Two of these hold a powered elbow brace to the upper arm, which makes 600 a year. From the inner face of a beam 22.7 mm wide and 12 thick, M4 x 35 cross bolts with 7 mm lock nuts lie 6 mm out and 10 mm either side of the cuff's middle; the motor's bracket, 28 mm wide, rests on the beam's outer face, and its web stands 15.4 mm from that middle toward the elbow. A turning link comes 2.1 mm nearer the arm than the beam does, and skin must stay 4 mm off it; arms are about 300 mm round, at most 400, the strap is 20 x 2 mm, and the worst front-to-back push is 323 N, indoors.

Skin has to lie at least 6.1 mm inside the beam's face. A 10 mm shell plus a 1.5 mm flat saddle makes 11.5. The inner radius of 49 mm suits a 300 mm arm, and the 160° arc leaves the inner side open for the strap.

Two 4.5 mm tabs straddle the beam and end 0.5 mm under its outer face, clear of the bracket. Hexagon traps 2 mm deep hold the nuts, so one key tightens the bolts. At 30 mm wide, the cuff clears the web by 0.4 mm.

PETG is printed on edge so that the layers follow the arc. Even so, in a 5 mm wall a push borne wholly at the shell's end would reach 35 MPa at 125 mm³ × 35 / 40 mm = 110 N, which is 213 N short. The wall is therefore 10 mm: at the tabs 323 N × 42 mm / 500 mm³ is 27 MPa, and beside the strap slots 323 N × 13 mm / 133 mm³ is 32 MPa, with no help from the strap. Against a 5 mm wall this costs 29 g of PETG a cuff. It also takes up about 10 mm more strap round the bar at each end, so the strap's designer is asked to make it 20 mm longer.

CAD program (build123d, mm):

```python
"""Upper cuff. Origin on the arm's axis, in the middle of the cuff's width."""

import math
from build123d import *

PLAY = 0.2  # push fit, across the joint
LEAD_IN = 0.5
EDGE = 0.4  # chamfer on the long edges that face the arm
CLEAR = {4: 4.5, 5: 5.5}  # clearance holes for M4 and M5
CELL_W = 12.7
FORK_WALL = 5
LINK_W = CELL_W + 2 * FORK_WALL
BEAM_T = 12
CUFF_W, CUFF_WALL, CUFF_CORNER = 30, 10, 2  # the wall bears the worst push at the shell's end
UPPER_R, UPPER_ARC = 49, 160
BOLT_PITCH = 20
TAB_T, TAB_DROP = 4.5, 0.5  # the tabs end just under the beam's outer face
NUT_TRAP, HEAD_SEAT, HEAD_SEAT_D = 2, 1, 7.5  # a hexagon in the back tab holds each nut, and each head is let into the front tab
SADDLE = 1.5  # flat seat between the tabs, above the shell
TABS_W = LINK_W + PLAY + 2 * TAB_T
SEAT_R = UPPER_R + CUFF_WALL + SADDLE
STRAP_W = 20
SLOT_L, SLOT_W = STRAP_W + 2, 3
BAR_R, BAR_REACH = CUFF_WALL / 2 + 0.1, 4.5  # round edge of the bar, and from its centre to the shell's end
NUT_AF = 7


def polar(radius, angle):
    """A point of a cuff's section, at an angle from its crown."""
    return Vector(radius * math.sin(math.radians(angle)), radius * math.cos(math.radians(angle)))


def inside_end(radius, arc, length):
    """The angle of a point on that radius, a length short of a shell's end."""
    return arc / 2 - math.degrees(length / radius)


def shell_section(radius, arc):
    with BuildSketch() as section:
        Circle(radius + CUFF_WALL)
        Circle(radius, mode=Mode.SUBTRACT)
        Polygon((0, 0), *[polar(2 * radius, a) for a in (arc / 2, 0, -arc / 2)], align=None, mode=Mode.INTERSECT)
        fillet(section.vertices(), CUFF_CORNER)
    return section.sketch


def strap_slots(radius, arc):
    middle = radius + CUFF_WALL / 2
    angle = inside_end(middle, arc, BAR_REACH)
    with BuildSketch() as slots:
        with Locations(Location(polar(middle, angle), 180 - angle)):
            Rectangle(BAR_R + SLOT_W, 2 * CUFF_WALL, align=(Align.MIN, Align.CENTER))
            Circle(BAR_R, mode=Mode.SUBTRACT)
        mirror(about=Plane.YZ)
    return slots.sketch


def cross_holes(places, d):
    """Holes across both tabs, at (x, z)."""
    with BuildPart() as holes:
        with Locations(*[(x, 0, z) for x, z in places]):
            Cylinder(d / 2, TABS_W + 1, rotation=(90, 0, 0))
    return holes.part


def bolt_pair(x, z):
    return [(x - BOLT_PITCH / 2, z), (x + BOLT_PITCH / 2, z)]


top, gap, bolts = SEAT_R + BEAM_T - TAB_DROP, LINK_W + PLAY, bolt_pair(0, SEAT_R + BEAM_T / 2)
with BuildPart() as cuff:
    with BuildSketch(Plane.YZ) as section:
        add(shell_section(UPPER_R, UPPER_ARC))
        with Locations((0, UPPER_R + 1)):
            Rectangle(TABS_W, top - UPPER_R - 1, align=(Align.CENTER, Align.MIN))
        with Locations((0, SEAT_R)):
            Rectangle(gap, BEAM_T, align=(Align.CENTER, Align.MIN), mode=Mode.SUBTRACT)
        chamfer(section.vertices().group_by(Axis.Y)[-1].filter_by(lambda v: abs(v.X) < gap / 2 + PLAY), LEAD_IN)
    extrude(amount=CUFF_W / 2, both=True)
    chamfer(cuff.edges().filter_by(GeomType.CIRCLE).filter_by(lambda e: abs(e.radius - UPPER_R) < PLAY), EDGE)
    extrude(Plane.YZ * strap_slots(UPPER_R, UPPER_ARC), SLOT_L / 2, both=True, mode=Mode.SUBTRACT)
    add(cross_holes(bolts, CLEAR[4]), mode=Mode.SUBTRACT)
    with BuildSketch(Plane.XZ.offset(TABS_W / 2)):  # nut traps
        with Locations(*bolts):
            RegularPolygon((NUT_AF + PLAY) / 2, 6, major_radius=False, rotation=30)
    extrude(amount=-NUT_TRAP, mode=Mode.SUBTRACT)
    with BuildSketch(Plane.XZ.offset(-TABS_W / 2)):  # seats of the heads
        with Locations(*bolts):
            Circle(HEAD_SEAT_D / 2)
    extrude(amount=HEAD_SEAT, mode=Mode.SUBTRACT)

result = cuff.part
```
